Along the back of a folding knife, this spring holds one blade open or shut. Datum: midway between pivots, Y toward the opening side, mm.

- Pins of 2.46: centre (0, −5.8), left pivot (−35.5, 0).
- Blade turns at (35.5, 0), tang 2.36 thick. At rest the tang's flat lies 3.2 from the pivot, tilted 6° up outward; its stop is 4 beyond the pivot. In mid-swing it pushes the spring out 0.8 more.
- Shut, the blade lands at (23.9, −3.6). Its edge stays above y = −1.9; its point swings at radius 66.9.
- Back flush through (−24, −7.6), (−12, −8.3), (0, −8.3), (12, −7.9), (23, −7.2).
- Fill the left end, under a bolster reaching 6.5 past the pivot, and space the side plates 2.4 apart.
- Press the tang with 100 to 150 N at rest; take 820 N endwise.
- 100,000 a year.

A tang force of 100 to 150 N from a short arm needs real deflection, so this is spring steel, blanked, tempered to about 47 HRC and ground.

The arm is 5 mm deep round the centre pin, 4.1 mm a third of the way out and 2.8 mm at its end. A uniform 4.1 mm beam over two pins would give about 93 N/mm; summed along the depths as drawn, which are greatest near the centre pin where the moment peaks, the spring gives about 118 N/mm. It is cut 1.3 mm inside the back line, and the play of the pins takes about 0.1 mm off that, so the tang holds it flush with 118 × 1.2, about 140 N, near the top of the band. With the blade half open the deflection is 2.0 mm and the force about 235 N; at the centre pin, 235 × 35.5 / 8.75 mm³ is roughly 950 MPa, below the 1,300 MPa or so at which steel of this hardness yields.

The end face is square to the tilted tang and takes the blade's stop, with a 0.8 mm corner radius.

The tail fills the left end up to the rim, with a notch that clears the swinging point by about 1.3 mm. From the tail to 3.5 mm past the centre pin the spring is 2.4 mm thick and spaces the plates. Beyond that it is 2.36 mm, so the arm runs free.

CAD program (OpenSCAD, mm):

```openscad
// Main spring.

$fn = 96;

RIGHT = 1;
LEFT = -1;
PIVOT_X = 35.5;
PIVOT_TO_BACK = 6; // and to each spine, so that an open blade is flush with the back
function back_rise(end) = end == RIGHT ? 6 : 9.5; // degrees at each end of the serpentine back
ROWS = [[-24, -7.6], [-12, -8.3], [0, -8.3], [12, -7.9], [23, -7.2]]; // x, back
CENTRE_PIN = [0, -5.8];
SPRING_T = 2.4; // where a spring spaces the liners
TANG_T = 2.36; // tangs and the springs' arms, which run with 0.04 of side play
BOLSTER_IN = 4; // from the pivot to the scale
BOLSTER_OUT = 6.5; // and to the end
BOLSTER_DROP = 1.1; // its middle line lies below the pivot
BOLSTER_TAPER = 3; // degrees a side
BOLSTER_BULGE = 1.2;
BOLSTER_CORNER_R = 2;
PIN_HOLE = 2.5;
SHOULDER = 4; // from the pivot to the open stop
SPRING_TIP = 2.8; // depth of a spring's end, and height of the shoulder
TANG_FLAT = PIVOT_TO_BACK - SPRING_TIP;
WAIST = [2.5, -2.4]; // the tang falls away between heel and kick
KICK_R = 0.6;
SHOULDER_R = 0.8;
SPRING_ROOT = [4, -6.3]; // where an arm starts to bend
SPRING_DEPTH = 4.1;
SPRING_EYE = 2.5;
SPRING_PAD = 3.5; // a spring keeps its full thickness this far from the centre pin
TAIL = [[-15, -3.9], [-28, -3.4], [-32.7, 1]]; // inside of the main spring's stiff tail, which fills the left end as a spacer
CLIP_SHUT = 4;
CLIP_PRELOAD = 1.3;
CLIP_KICK = [11.6, -4.5];
CLIP_CHOIL = [13.4, -2.1];
STEPS = 24; // segments in each arc and each span of a spline

// A point turned by angle, in degrees, about another.
function turned(point, angle, about = [0, 0]) =
    let (p = point - about, c = cos(angle), s = sin(angle))
    about + [p.x * c - p.y * s, p.x * s + p.y * c];

// A point given from a pivot, x outward, in a frame that rises by angle.
function at_end(end, x, y, angle) =
    let (p = turned([x, y], angle))
    [end * (PIVOT_X + p.x), p.y];

// Half the bolster's height, x outward from the pivot.
function bolster_half(x) =
    PIVOT_TO_BACK / cos(BOLSTER_TAPER) - BOLSTER_DROP - x * tan(BOLSTER_TAPER);

// A point on the bolster's rim (1) or back (-1), x outward from the pivot.
function bolster_corner(end, x, side) =
    at_end(end, x, side * bolster_half(x) - BOLSTER_DROP, back_rise(end) - BOLSTER_TAPER);

// Curves are lists of points that leave out the starting point.
function arc(centre, r, from, to) = [
    for (i = [1 : STEPS])
        let (a = from + (to - from) * i / STEPS)
        centre + r * [cos(a), sin(a)]
];

// An arc that leaves a point in the direction heading, and ends at another.
function tangent_arc(start, heading, end) =
    let (chord = end - start, bend = atan2(chord.y, chord.x) - heading)
    [
        for (i = [1 : STEPS])
            let (a = bend * i / STEPS)
            start + norm(chord) * sin(a) / sin(bend) * [cos(heading + a), sin(heading + a)]
    ];

function sum(v, n) = n == 0 ? 0 : v[n - 1] + sum(v, n - 1);
function product(v, i = 0) = i == len(v) ? 1 : v[i] * product(v, i + 1);
function span(v) = abs(v.x) + abs(v.y);

// Slope, at the first of the points, of the polynomial through them all at parameters t.
function end_slope(p, t) =
    let (n = len(p) - 1)
    [
        for (i = [1 : n])
            product([for (k = [1 : n]) if (k != i) (t[0] - t[k]) / (t[i] - t[k])]) / (t[i] - t[0])
    ] * [for (i = [1 : n]) p[i] - p[0]];

// Slopes at the knots of a cubic spline with continuous curvature,
// from the lengths h and mean slopes d of its spans, and its first and last slope.
function knot_slopes(h, d, last, u, v = 0, i = 1) =
    i == len(h) ? [u - v * last, last] :
    let (
        w = 2 / h[i - 1] + 2 / h[i] - v / h[i - 1],
        next_u = (3 * d[i - 1] / h[i - 1] + 3 * d[i] / h[i] - u / h[i - 1]) / w,
        rest = knot_slopes(h, d, last, next_u, 1 / (h[i] * w), i + 1)
    )
    concat([u - v * rest[0]], rest);

// A cubic spline through points, with chord lengths as parameters.
function spline(p, tangents = []) =
    let (
        n = len(p) - 1,
        h = [for (i = [0 : n - 1]) norm(p[i + 1] - p[i])],
        d = [for (i = [0 : n - 1]) (p[i + 1] - p[i]) / h[i]],
        t = [for (i = [0 : n]) sum(h, i)],
        free = len(tangents) == 0,
        degree = free ? 3 : 2,
        a = end_slope([for (i = [0 : degree]) p[i]], [for (i = [0 : degree]) t[i]]),
        b = end_slope([for (i = [0 : degree]) p[n - i]], [for (i = [0 : degree]) t[n - i]]),
        first = free ? a : tangents[0] * span(a) / span(tangents[0]),
        last = free ? b : tangents[1] * span(b) / span(tangents[1]),
        m = knot_slopes(h, d, last, first)
    )
    [
        for (i = [0 : n - 1], j = [1 : STEPS])
            let (f = j / STEPS, g = 1 - f)
            p[i] * (1 + 2 * f) * g * g + p[i + 1] * (3 - 2 * f) * f * f
                + h[i] * (m[i] * f * g * g - m[i + 1] * f * f * g)
    ];

BACK = concat(
    [bolster_corner(LEFT, -BOLSTER_IN, -1)],
    ROWS,
    [bolster_corner(RIGHT, -BOLSTER_IN, -1)]
);
EYE_TOP = CENTRE_PIN + [0, SPRING_EYE];

// Where the rounded kick of the shut blade meets the spring.
function kick_landing() =
    let (
        to_waist = (WAIST - CLIP_KICK) / norm(WAIST - CLIP_KICK),
        to_choil = (CLIP_CHOIL - CLIP_KICK) / norm(CLIP_CHOIL - CLIP_KICK),
        centre = CLIP_KICK + (to_waist + to_choil) * KICK_R / abs(cross(to_waist, to_choil)),
        p = turned(centre, CLIP_SHUT)
    )
    [PIVOT_X - p.x, p.y - KICK_R];

// The unstrained arm, from the middle outward: points of its back, of its inside, and round its end.
// Strained by its preload it is flush with the back, and meets the tang's heel and the kick of the shut blade.
arm_angle = CLIP_PRELOAD / (PIVOT_X - SPRING_ROOT.x) * 180 / PI;
function unstrained(points) = [for (p = points) turned(p, arm_angle, SPRING_ROOT)];

strained_back = [for (p = BACK) if (p.x > 0) p];
back = unstrained(strained_back);
inside = unstrained([strained_back[0] + [0, SPRING_DEPTH], kick_landing()]);
tip = unstrained([
    for (p = concat(
        [[-SHOULDER, -TANG_FLAT], [SHOULDER - SHOULDER_R, -TANG_FLAT]],
        arc([SHOULDER - SHOULDER_R, -TANG_FLAT - SHOULDER_R], SHOULDER_R, 90, 0),
        [[SHOULDER, -PIVOT_TO_BACK]]
    ))
        at_end(RIGHT, p.x, p.y, back_rise(RIGHT))
]);

arm = concat(
    spline(
        concat([EYE_TOP], inside, [tip[0]]),
        [[1, 0], turned([1, 0], back_rise(RIGHT) + arm_angle)]
    ),
    [for (i = [1 : len(tip) - 1]) tip[i]]
);

// The bulging nose and its rounded corners, from the bolster's middle line, x outward from the pivot.
nose = BOLSTER_OUT - BOLSTER_BULGE;
nose_r = (pow(bolster_half(nose), 2) + pow(BOLSTER_BULGE, 2)) / (2 * BOLSTER_BULGE);
nose_centre = [BOLSTER_OUT - nose_r, 0];
side_angle = 90 - BOLSTER_TAPER;
corner_angle = side_angle - acos(
    (bolster_half(nose_centre.x) * cos(BOLSTER_TAPER) - BOLSTER_CORNER_R) / (nose_r - BOLSTER_CORNER_R)
);
corner = nose_centre + (nose_r - BOLSTER_CORNER_R) * [cos(corner_angle), sin(corner_angle)];
nose_points = concat(
    [corner + BOLSTER_CORNER_R * [cos(side_angle), sin(side_angle)]],
    arc(corner, BOLSTER_CORNER_R, side_angle, corner_angle),
    arc(nose_centre, nose_r, corner_angle, -corner_angle),
    arc([corner.x, -corner.y], BOLSTER_CORNER_R, -corner_angle, -side_angle)
);

outline = concat(
    [BACK[0]],
    spline(concat([for (p = BACK) if (p.x <= 0) p], back)),
    // arm
    [for (i = [len(arm) - 1 : -1 : 0]) arm[i]],
    [EYE_TOP],
    // tail and left end
    spline([EYE_TOP, TAIL[0], TAIL[1]], [[-1, 0], turned([-1, 0], -back_rise(LEFT))]),
    tangent_arc(TAIL[1], 180 - back_rise(LEFT), TAIL[2]),
    [bolster_corner(LEFT, -BOLSTER_IN, 1)],
    [for (p = nose_points) at_end(LEFT, p.x, p.y - BOLSTER_DROP, back_rise(LEFT) - BOLSTER_TAPER)]
);

pins = [CENTRE_PIN, [LEFT * PIVOT_X, 0]];

module spring() {
    linear_extrude(SPRING_T, center = true)
        difference() {
            polygon(outline);

            // room for the blade's point to swing past
            translate(TAIL[2])
                square([BOLSTER_IN, PIVOT_TO_BACK]);

            for (pin = pins)
                translate(pin)
                    circle(d = PIN_HOLE);
        }
}

// side play of the arm
module side_play() {
    for (side = [-1, 1])
        translate([SPRING_PAD + PIVOT_X, 0, side * (TANG_T + SPRING_T) / 2])
            cube([2 * PIVOT_X, 4 * PIVOT_TO_BACK, SPRING_T], center = true);
}

difference() {
    spring();
    side_play();
}
```
